Job: the straight member that carries the track in an end bay of the lifted beam.

All lengths run from the inner column's axis toward the end column. The member is welded onto two feet: one 260 mm long centred at 560, one 440 mm long centred at 3,240. Five track pads, 140 mm long and 166 mm wide, are welded on top between 360 and 3,605. The feet's top faces lie 200 mm below the pads' undersides. Stay at least 95 mm from the inner column's axis, because fitters reach the rollers there.

A 55 mm belt returns lengthwise through the same space, 171 mm above the feet, and needs 100 mm below it for sag.

Two loads of 1.4 kN, 1,344 mm apart, roll along the top. Sag between the feet may be 0.5 mm. Forty a year; the mass is lifted every cycle.

The belt has to pass through the member, and the member has to be light and stiff. A rectangular hollow section does both: 150 x 200 x 5 mm in S355, simply sawn to length. It is stock tube and welds directly to feet and pads.

The 200 mm height fills the space between feet and pads. Inside, 140 x 190 mm remains, so the belt has 166 mm below it for sag.

Stiffness decides, not strength. With I of about 19.5 million mm⁴ and 2,680 mm between the feet, the two loads at mid-span bend it about 0.2 mm, against 0.5 mm allowed. The bending stress is only about 5 MPa.

The length is 3,515 mm. One end stops 95 mm from the inner column's axis, and the other 5 mm past the last pad. There are no holes, so nothing needs drilling.

CAD program (build123d, mm):

```python
"""End rail tube, along X with Z up. The origin is at its middle, 1,852.5 mm from the inner column's axis."""

from collections import defaultdict
from build123d import *

END_BAY = 3800
REAM_STOCK = 0.3
TUBE_W = 150
TUBE_H = 200
TUBE_WALL = 5
TUBE_GAP = 190
END_RAIL_L = END_BAY - 1.5 * TUBE_GAP
ON_BASE = (Align.CENTER, Align.CENTER, Align.MIN)


def bore(holes, mode=Mode.SUBTRACT):
    """Cuts these holes; threads are plain, at the major diameter."""
    kinds = defaultdict(list)
    for hole in holes:
        kinds[hole[2:]].append(Plane(hole.at, z_dir=hole.along))
    for (d, depth, thread, seat, ream, blind), planes in kinds.items():
        with Locations(*planes):
            for step in (seat, thread, (d, depth)):
                if step:
                    Cylinder(step[0] / 2, step[1], align=ON_BASE, mode=mode)
            if blind:
                drill = d - REAM_STOCK * ream
                with Locations((0, 0, depth)):
                    Cone(drill / 2, 0, 0.3 * drill, align=ON_BASE, mode=mode)


length = END_RAIL_L
width = TUBE_W
height = TUBE_H
wall = TUBE_WALL
holes = ()

with BuildPart() as part:
    with BuildSketch(Plane.YZ):
        RectangleRounded(width, height, 2 * wall)
        RectangleRounded(width - 2 * wall, height - 2 * wall, wall, mode=Mode.SUBTRACT)
    extrude(amount=length / 2, both=True)
    bore(holes)

result = part.part
```
